This is the middle tube of a three-tube lifting column, 50 a year. Heights count from its lower end with the column closed. It slides 450 mm in an outer tube with a 153 mm square bore (17 mm corner cuts), and a 129 mm square tube (22 mm corner cuts) slides 450 mm in it. Greased pads with shims, 3.4 mm thick and 80 x 32 mm, fill the gaps on all four sides; each has two pegs for 6 mm holes, 66 mm apart. The outer tube's pads sit at 617 mm, and the inner tube's at 21 mm. A carriage plate closes the lower end with four M8 screws at ±60.5 mm from the axis both ways. The inner tube's top plate comes down to 677 mm. The column carries a bending moment of 300 N m.

With 3.4 mm pads on both sides, the tube becomes 146 mm across outside and 136 mm inside, with 0.1 mm of play on each side before the shims are adjusted. A constant section with thick corners suits an extrusion in 6063, sawn to 639 mm and anodised.

The walls are 5 mm. The corners grow to nearly 18 mm across the diagonal, so M8 threads go straight into the lower end, with over 4 mm of metal round each.

Peg holes for the pads lie 17 mm from each end, outside at the bottom and inside at the top. At full stroke the pads are then about 150 mm apart on both sliding fits. The moment puts 300 / 0.15 = 2,000 N on a pad, and bends the tube with only about 2 N/mm². The wall under the pad is bent far more: a strip 32 mm wide and 5 mm thick (32 x 5² / 6 = 133 mm³), held by the thick corners 82 mm apart, sees roughly 2,000 x 82 / 12 / 133 = 100 N/mm². The 6063 must therefore be in temper T6, which yields at about 170 N/mm² or more. Each face has a shallow V-groove along its middle.

The part in OpenSCAD (millimetres):

```openscad
// Middle stage.

$fn = 96;

PITCH = 1.25;  // M8
STAGE_WALL = 5;
GROOVE = [3, 1];  // width, depth
CARRIAGE_Z = 67;
CARRIAGE_T = 16;

size = 146;
cut = 12;
inner_cut = 27;
port = [60.5, 60.5];
low = CARRIAGE_Z + CARRIAGE_T;
high = 722;
length = high - low;

PAD_PEGS = 66;
PAD_PEG_D = 6;
PAD_FROM_END = 17;
PORT_THREAD = 21;
eps = 0.1;

// A side's points, repeated round a square.
function four_sides(side) = [
    for (k = [0:3], p = side)
        [[p.x, p.y], [-p.y, p.x], [-p.x, -p.y], [p.y, -p.x]][k]
];

module octagon(size, cut) {
    polygon(four_sides([[size / 2, cut - size / 2], [size / 2, size / 2 - cut]]));
}

module stage_outline() {
    half = size / 2;
    polygon(four_sides([
        [half, cut - half],
        [half, -GROOVE[0] / 2],
        [half - GROOVE[1], 0],
        [half, GROOVE[0] / 2],
        [half, half - cut]
    ]));
}

module stage_bore() {
    octagon(size - 2 * STAGE_WALL, inner_cut);
}

// Blind threads, drilled three pitches deeper.
module tapped(d, depth) {
    translate([0, 0, -eps]) {
        cylinder(d = d, h = depth + eps);
        cylinder(d = d - PITCH, h = depth + 3 * PITCH + eps);
    }
}

module port_holes() {
    for (sx = [-1, 1], sy = [-1, 1])
        translate([sx * port.x, sy * port.y, 0])
            tapped(8, PORT_THREAD);
}

// The peg holes go right through the 5 mm wall.
// Pads sit inside the stage's upper end and outside its lower end.
module peg_holes() {
    for (z = [PAD_FROM_END, length - PAD_FROM_END], k = [0:3], side = [-1, 1])
        rotate([0, 0, 90 * k])
            translate([side * PAD_PEGS / 2, size / 2 + eps, z])
                rotate([90, 0, 0])
                    cylinder(d = PAD_PEG_D, h = STAGE_WALL + 0.5 + eps);
}

difference() {
    linear_extrude(length)
        difference() {
            stage_outline();
            stage_bore();
        }
    port_holes();
    peg_holes();
}
```
